When a cabinet's cooling fails, fans push about 400 m³/h of warm air, up to 60 °C, out through slots in its flat roof. At all other times the slots must stay shut by themselves, without power. This part is the cover that does so.

The slots are 50 x 12, parted by 4 mm webs, and fill a field 320 wide and 172 long. From the field's centre, two M5 threads lie at x = ±120, 115 mm ahead. A clamping strip, 340 x 20, is centred on them. Cable covers stand at x = ±177, a cable trough 136 ahead, and the roof ends 126 behind. Yearly need: 900.

The air itself should open the cover, so it must be light and need no hinge. A sheet of 1 mm EPDM does this: it bends along the clamping strip, and it stands 60 °C. At about 1.3 kg/m² its weight equals only 13 Pa, which the fans easily lift, yet it falls back when they stop.

The sheet is 340 wide and 225 long. It overlaps the slots by 10 mm at each side and 14 at the free end, and it stays 7 mm clear of the covers, so it can rise freely. The roof's webs carry it while shut. Two 5.5 holes take the screws. The outline is flat and plain, which suits a steel-rule die.

The model, in FreeCAD:

```python
"""Vent flap. The origin is the middle of the roof's top face; the slot field's centre lies at y = 460, and ahead is -y."""

import FreeCAD as App
import Part
from FreeCAD import Vector

CLEAR = 5.5
VENT_W = 340
VENT_Y = (335, 560)
VENT_T = 1
VENT_STRIP = 20
VENT_SCREWS = [(x, VENT_Y[0] + VENT_STRIP / 2) for x in (-120, 120)]

flap = Part.makeBox(VENT_W, VENT_Y[1] - VENT_Y[0], VENT_T, Vector(-VENT_W / 2, VENT_Y[0], 0))
holes = [Part.makeCylinder(CLEAR / 2, VENT_T + 2, Vector(x, y, -1)) for x, y in VENT_SCREWS]

result = flap.cut(holes)
Part.show(result)
```
